An air piston floats one corner of a laboratory table. This part seals the piston to its chamber without sliding, since friction would pass floor vibration on. Heights count from the chamber's flat seat.

- Outer edge: pinched in a 1.4 mm gap between the seat and a ring of 62 mm bore. Eight 6.5 mm bosses on a 75 mm circle pass through it.
- Inner edge: pinched in a 1.4 mm gap under the piston's foot, 10 mm below the seat at rest. A 29.9 mm spigot passes through it.
- The piston's flank widens at 6° from 46.8 to 50 mm. Ring and piston edges have 1 mm radii.
- Polyester cloth, 0.3 mm thick, backs the whole upper side and carries the tension.
- The piston rises 19 mm and rocks 6.5° each way.
- Dry air or nitrogen at up to 5.5 bar acts from below, without leakage at rest.
- 10 to 40 °C, diluted alcohol outside.
- 1,200 a year.

A fold that rolls between piston and ring seals without rubbing. The cloth carries its tension, at most about 0.55 MPa · 3.6 mm = 2 N/mm, so the rubber only has to be tight and supple. It is 0.8 mm thick in the fold, which keeps bending resistance low.

Nitrile suits dry air and this temperature range. It is compression moulded onto the cloth in the deflated shape, with the fold already formed and its inner leg following the 6° flank.

At the edges the rubber thickens to 1.3 mm. With the cloth that makes 1.6 mm in a 1.4 mm gap, so the rubber is squeezed by 15%. A bead 0.25 mm high on the pressure side of each edge adds local squeeze. The outer bead, on a 66 mm circle, lies inside the boss holes, so air is stopped before it reaches them.

The boss holes are 6.8 mm and the centre hole is 30 mm, so the metal stops pass through freely.

The part in build123d (millimetres):

```python
"""Diaphragm. The rubber, moulded onto the ply's pressure side; its edges are drawn unsqueezed."""

from math import cos, radians, tan
from build123d import *

RING_BORE = 62
RING_SCREWS = 8
RING_CIRCLE = 75
BOSS_HOLE = 6.8
PISTON_D = 50
TAPER, TAPER_H = 6, 15
PISTON_FOOT = PISTON_D - 2 * TAPER_H * tan(radians(TAPER))
SOFT_EDGE = 1
DIAPHRAGM_D = 90
RIM_T, RIM_GAP, FOLD_T, PLY_T, FOLD_Z, CLAMP_Z = 1.6, 1.4, 1.1, 0.3, 3, -10  # the thicknesses include the ply
BEAD_CIRCLES, BEAD_R, BEAD_H = (66, 38), 0.7, 0.25  # a sealing bead under each clamped edge
DIAPHRAGM_HOLE = 30


def fold_line(wall, rim):
    """The deflated diaphragm's section, this deep under its dry face in the fold and at the clamped edges."""
    slant = radians(TAPER)
    radius = ((RING_BORE - PISTON_FOOT) / 2 - (FOLD_Z - CLAMP_Z) * tan(slant)) / (1 + 1 / cos(slant))
    foot = PISTON_FOOT / 2 + wall / cos(slant) - rim * tan(slant)
    with BuildLine() as line:
        fold = CenterArc((RING_BORE / 2 - radius, FOLD_Z), radius - wall, 0, 180 - TAPER)
        FilletPolyline(fold @ 0, (RING_BORE / 2 - wall, RIM_GAP - rim), (DIAPHRAGM_D / 2, RIM_GAP - rim), radius=SOFT_EDGE + wall)
        FilletPolyline(fold @ 1, (foot, CLAMP_Z - rim), (DIAPHRAGM_HOLE / 2, CLAMP_Z - rim), radius=SOFT_EDGE + wall)
    return line.line


def diaphragm_layer(start, wall, rim):
    with BuildPart() as layer:
        with BuildSketch(Plane.XZ):
            with BuildLine():
                add([fold_line(start, start), fold_line(wall, rim)])
                for d, z in ((DIAPHRAGM_D, RIM_GAP), (DIAPHRAGM_HOLE, CLAMP_Z)):
                    Line((d / 2, z - start), (d / 2, z - rim))
            make_face()
        revolve(axis=Axis.Z)
        with PolarLocations(RING_CIRCLE / 2, RING_SCREWS, 180 / RING_SCREWS):
            Hole(BOSS_HOLE / 2)
    return layer.part


with BuildPart() as diaphragm:
    add(diaphragm_layer(PLY_T, FOLD_T, RIM_T))
    for d, z in zip(BEAD_CIRCLES, (RIM_GAP, CLAMP_Z)):
        with Locations((0, 0, z - RIM_T - BEAD_H + BEAD_R)):
            Torus(d / 2, BEAD_R)

result = diaphragm.part
```
